- Drives a desktop robot of up to 60 g on paper; 600 needed a year.
- Datum: the gearbox face, measured outward along the shaft.
- Shaft: Ø3, 2.5 over its flat. The flat starts at 1.5 mm with a square shoulder and runs to the shaft's end at 10 mm.
- The robot's side wall ends at 5.4 mm. Round the shaft it has a recess of Ø5.8 whose floor is at 1.2 mm.
- The axle is 7.5 mm above the paper. A Ø15 wheel turns on a parallel axle 16 mm away.
- Torque: 30 mN m at stall. Speed: 185 rpm. Load: up to 0.6 N.
- A pupil pushes it on by hand, without tools or a gauge, and it must stay on.
- Classroom use, 10 to 40 °C.

The axle height sets a 15 mm tread. A rim 2.6 mm thick alone would grip little of the shaft, so a hub 5.2 mm in diameter and 4.3 mm long reaches into the wall's recess, with 0.3 mm of clearance all round. The hub's key lands on the shoulder of the flat and stops the rim 0.4 mm off the wall, so no gauge is needed.

Key and flat meet over 6.9 mm. At stall the pressure peaks at about 3 x 30 / (1.12² x 6.9) = 10 MPa, which PETG carries.

Printed bores scatter, so this one is 3.3 mm wide. Two ribs reach 0.2 mm into the shaft's circle and crush as the wheel goes on, wedging the shaft against the key. They taper at their inner ends to start easily.

It prints outer face down, which leaves hub and bore upright without supports. The tread's outer edge is rounded to 0.7 mm.

The part in build123d (millimetres):

```python
"""Driven wheel. The origin is the middle of the rim's inner face, 5.8 mm outward from the gearbox face; +z points outward along the shaft."""

from build123d import *

WHEEL_D, WHEEL_T, WHEEL_EDGE_R = 15, 2.6, 0.7
WHEEL_Y = 20.6  # the rim's inner face, from the robot's middle
DRIVEN_BORE, RIB_D, RIB_L, RIB_ANGLES, WHEEL_GRIP = 3.3, 0.9, 2.1, (210, 330), 0.2  # two crush ribs wedge the shaft against the bore's flat
HUB_D = 5.2
LEAD_IN = 0.3
SHAFT_D = 3
SHAFT_FLAT = 2.5
FLAT_FROM = 1.5
MOTOR_Y = 14.8  # gearbox face, from the robot's middle
HUB_L = WHEEL_Y - MOTOR_Y - FLAT_FROM
UP, DOWN = (Align.CENTER, Align.CENTER, Align.MIN), (Align.CENTER, Align.CENTER, Align.MAX)


def block(x, y, z, mode=Mode.ADD):
    """A box between two values on each axis."""
    with Locations((min(x), min(y), min(z))):
        Box(abs(x[1] - x[0]), abs(y[1] - y[0]), abs(z[1] - z[0]), align=Align.MIN, mode=mode)


def rod(d, z, at=(0, 0), mode=Mode.ADD):
    """An upright cylinder between two heights."""
    with Locations((*tuple(at)[:2], min(z))):
        Cylinder(d / 2, abs(z[1] - z[0]), align=UP, mode=mode)


def both(half):
    return -half, half


def wheel_disc():
    """A plain disc that stands on its inner face."""
    with BuildPart(mode=Mode.PRIVATE) as disc:
        Cylinder(WHEEL_D / 2, WHEEL_T, align=UP)
        fillet(disc.edges().sort_by(Axis.Z)[-1], WHEEL_EDGE_R)
        chamfer(disc.edges().sort_by(Axis.Z)[0], LEAD_IN)
    return disc.part


def wheel_bore(d, mouth):
    """A bore through the wheel, with a lead-in at its inner end."""
    rod(d, (mouth, WHEEL_T), mode=Mode.SUBTRACT)
    with Locations((0, 0, mouth)):
        Cone(d / 2 + LEAD_IN, d / 2, LEAD_IN, align=UP, mode=Mode.SUBTRACT)


with BuildPart() as wheel:
    add(wheel_disc())
    rod(HUB_D, (-HUB_L, 0))
    wheel_bore(DRIVEN_BORE, -HUB_L)
    # N20 D-shaft, 3 across and 2.5 over the flat; the key's square end is the wheel's stop
    block(both(SHAFT_D / 2), (SHAFT_FLAT - SHAFT_D / 2, DRIVEN_BORE / 2 + LEAD_IN), (-HUB_L, WHEEL_T))
    with Locations(*[Vector((SHAFT_D + RIB_D) / 2 - WHEEL_GRIP, 0, WHEEL_T - RIB_L).rotate(Axis.Z, angle) for angle in RIB_ANGLES]):
        Cylinder(RIB_D / 2, RIB_L, align=UP)
        Cone(RIB_D / 8, RIB_D / 2, RIB_D, align=DOWN)

result = wheel.part
```
